A camera looks out through the middle of a lamp's cover glass. Its lens needs a small window of its own there, and no lamp light may reach it through the edge of the big glass. Design the outer holder.

Zero is the big glass's outer face, z outward. That glass is 5 mm thick with a 40 mm hole, and has a gasket on each face, squeezed to 1.2 mm. The small glass is 34 × 3 mm, between two gaskets of 29 mm bore and 34.6 mm outside, each squeezed to 0.8 mm.

A tube clamps it all from behind. It has an M36 × 0.75 male thread, a flange whose front lies at z = -6.2, and an end face at z = -2.1. Nothing may stand beyond z = 3.5, where a guard ring ends. The view needs a 28 mm opening. Pressure is 0.5 bar from outside or 1 bar from inside. Make 40 a year.

The holder is a threaded ring with a flange, turned from 6061 and anodised black so that it passes no lamp light and reflects little.

Its skirt, 39 mm outside, goes through the 40 mm hole and hides the glass's cut edge from the lens. It ends at z = -6.2 and stops on the tube's flange. That metal stop fixes both gaps: 7.4 mm for the big glass with two gaskets at 1.2, and 4.6 mm for the small one with two at 0.8. Nobody has to judge the tightness.

The outer flange is 49 mm across and 2.3 mm thick, and ends level with the guard ring at z = 3.5. A 1 mm lip with a 29 mm opening holds the small glass. One bar from inside pushes on it with only about 91 N.

A relief behind the thread gives the tool its run-out. Two flats, 46 mm apart, take a spanner.

CAD program (build123d, mm):

```python
"""Lens bezel. Holds the lens's own glass. Its skirt passes through the lamp's glass and shuts out the light in it; screwed home on the tube's flange, it sets the squeeze of all four gaskets.
The big glass's outer face, the brief's zero, lies at z = 185.5 here; z runs outward as there."""

from build123d import *

HEAD_FRONT = 189
GLASS_T = 5
GLASS_SEAT = 180.5
BEZEL_R = 24.5
BEZEL_FLAT = 23
BEZEL_SKIRT_R = 19.5
BEZEL_M, BEZEL_PITCH, BEZEL_RELIEF, BEZEL_GAP, BEZEL_LIP = 36, 0.75, 1.2, 1.2, HEAD_FRONT - 1  # its thread; a gasket as squeezed; its lip
BEZEL_FOOT = GLASS_SEAT - BEZEL_GAP
LENS_GLASS_T = 3
LENS_GASKET = (29, 34.6, 1)
LENS_GASKET_GAP = 0.8
LENS_GLASS_Z = BEZEL_LIP - LENS_GASKET_GAP - LENS_GLASS_T
TUBE_FACE = LENS_GLASS_Z - LENS_GASKET_GAP
BEZEL_THREAD_END = TUBE_FACE + 0.5


def section(*corners):
    """A half section to revolve about z, from (r, z) corners; a third number chamfers that corner."""
    points = []
    for k, corner in enumerate(corners):
        here = Vector(corner[0], 0, corner[1])
        if len(corner) == 2:
            points.append(here)
        else:
            points += [here + (Vector(n[0], 0, n[1]) - here).normalized() * corner[2] for n in (corners[k - 1], corners[(k + 1) % len(corners)])]
    return Face(Wire.make_polygon(points))


def above(z):
    return Plane.XY.offset(z)


def flatted_disc(radius, flat_y, z, flat_x=None):
    with BuildSketch(above(z)) as sketch:
        Circle(radius)
        Rectangle(2 * (flat_x or radius + 1), 2 * flat_y, mode=Mode.INTERSECT)
    return sketch.sketch


under, major, core, mouth = GLASS_SEAT + GLASS_T + BEZEL_GAP, BEZEL_M / 2, (BEZEL_M - BEZEL_PITCH) / 2, LENS_GASKET[0] / 2
relief = [(major, BEZEL_THREAD_END), (major + 0.2, BEZEL_THREAD_END), (major + 0.2, BEZEL_THREAD_END + BEZEL_RELIEF), (core, BEZEL_THREAD_END + BEZEL_RELIEF)]
with BuildPart() as bezel:
    revolve(section((major, BEZEL_FOOT), (BEZEL_SKIRT_R, BEZEL_FOOT, 0.3), (BEZEL_SKIRT_R, under), (BEZEL_R, under), (BEZEL_R, HEAD_FRONT, 0.5), (mouth, HEAD_FRONT, 0.6),
                    (mouth, BEZEL_LIP), (core, BEZEL_LIP), *relief[::-1]), Axis.Z)
    extrude(flatted_disc(BEZEL_R + 1, BEZEL_FLAT, BEZEL_FOOT), HEAD_FRONT - BEZEL_FOOT, mode=Mode.INTERSECT)  # for a spanner

result = bezel.part
```
